- One of two folding blades on a drone rotor that turns clockwise, seen from above.
- Datum: the blade's pivot, at mid-height of its root; x toward the tip. The rotor axis is at x = -32.
- Pivot: a brass bush, 12 mm outside and 9.8 mm long, with a knurled web 24 mm across and 2 mm thick at mid-height.
- Root: lies between two 26 mm nylon washers, 10 mm apart.
- Hub: a post of 26 x 22 mm on the rotor axis; the blade must fold at least 90° either way.
- The next rotor's axis is 955 mm away, with blades of the same length.
- Thrust per blade: 40 N at 2700 rpm in hover, 89 N at 4000 rpm.
- No flutter up to 4000 rpm, also when warm and damp.
- Pesticide, sun, grit; blades are a wear part.
- 1,200 a year.

A twisted blade that is replaced often suits moulding. PA6-GF30 is tough and takes the bush as an insert. The web anchors the bush and thins the plastic round it.

The tip is 400 mm from the pivot. The disc is then 864 mm across and clears the next by 91 mm. The chord is 69 mm at x = 95 and tapers to 27 mm at x = 350, while the pitch falls from about 19° to 9°.

The root eye is 34 mm across and 10 mm thick, to fill the gap between the washers. Beyond it the shank rises at 3.5°, so centrifugal pull works against the bending from thrust.

Three 2 mm flutes in the underside keep the deep neck mouldable. They run along the pull and stay clear of the washers. I estimate 45 MPa beside the bush at 4000 rpm, and flutter from 5000 rpm; both are to be tested.

The model, in CadQuery:

```python
"""Blade CW."""

import math
import cadquery as cq

ROOT_D = 34
ROOT_T = 10
BLADE_BUSH = (12, 8.05, ROOT_T - 0.2)  # moulded into the solid eye; a little short, so that the washers bear on the blade
BUSH_WEB = (24, 2)  # a knurled web round its middle anchors it, and halves the eye's wall, which would void at full thickness
BLADE_ROWS = [  # along the span from the pivot: leading edge y, trailing edge y, their heights, thickness
    (8, 13, -13, 0.1, 0.1, 9.2), (22, 15, -16, 0.7, -0.5, 10.4), (40, 20, -22, 2, -6, 8), (65, 26, -33, 4.5, -15, 5.8),
    (95, 29, -36, 5.5, -17, 5.4), (140, 28, -29, 5, -12, 5.4), (210, 24, -21, 4, -6.5, 5), (290, 18, -17, 3.5, -3, 4.2),
    (350, 13, -14, 3, -1.4, 3.1), (384, 9, -12, 2.8, -0.4, 2.3), (400, 2, -7, 2.2, 0.8, 1.6)]
BLADE_CONE, BLADE_CONE_SPAN = 3.5, (22, 95)  # the shank rises along the sum of thrust and centrifugal pull, which so takes most of the bending off the neck
FLUTE_W, FLUTE_DRAFT = 2, 1.5  # narrow flutes in the underside keep the deep neck mouldable; they run with the pull, and stay clear of the washers
BLADE_FLUTES = [((12, 8.5), (58, 15.3), 1.6), ((14.5, 2), (56, 8), 1.3), ((14, -4.5), (46, 0), 0.3)]  # start, end, floor
FOIL = [(0, 0, 0), (0.004, 0.8, 0), (0.14, 1.55, 0.05), (0.42, 0.9, 0.06), (0.75, 0.3, 0.04), (0.998, 0.5, 0), (1, 0, 0)]  # along the chord: thickness, camber
DOWN = (0, 0, -1)


def foil(row, side, hand):
    """Control points of a blade section's upper (1) or lower (-1) face, or of its camber line (0)."""
    s, lead, trail, high, low, t = row
    camber = min((high - low) * 4, lead - trail)
    rise = (min(max(s, BLADE_CONE_SPAN[0]), BLADE_CONE_SPAN[1]) - BLADE_CONE_SPAN[0]) * math.tan(math.radians(BLADE_CONE))
    return [cq.Vector(s, hand * (lead + u * (trail - lead)), rise + high + u * (low - high) + c * camber + side * k * t / 2) for u, k, c in FOIL]


hand = -1

sections = [cq.Wire.assembleEdges([cq.Edge.makeBezier(foil(row, side, hand)) for side in (1, -1)]) for row in BLADE_ROWS]
root = (
    cq.Workplane("XZ")
    .polyline([(0, -ROOT_T / 2), (ROOT_D / 2 - 0.1, -ROOT_T / 2), (ROOT_D / 2, 0.25), (ROOT_D / 2 - 0.1, ROOT_T / 2), (0, ROOT_T / 2)])
    .close()
    .revolve(360, (0, 0, 0), (0, 1, 0))
    .faces("|Z").edges().fillet(1)
    .rotate((0, 0, 0), (0, 0, 1), 180)
)
blade = (
    cq.Workplane(obj=cq.Solid.makeLoft(sections))
    .union(root)
    .cut(cq.Workplane("XY").circle(BLADE_BUSH[0] / 2).extrude(ROOT_T, both=True))
    .cut(cq.Workplane("XY").cylinder(BUSH_WEB[1], BUSH_WEB[0] / 2))
)
for (x, y), (far_x, far_y), floor in BLADE_FLUTES:
    run = cq.Vector(far_x - x, hand * (far_y - y), 0)
    middle = cq.Vector(x, hand * y, floor) + run * 0.5
    flute = (
        cq.Workplane(cq.Plane(origin=middle, xDir=run, normal=DOWN))
        .slot2D(run.Length + FLUTE_W, FLUTE_W)
        .extrude(ROOT_T, taper=-FLUTE_DRAFT)
    )
    blade = blade.cut(flute)

result = blade
```
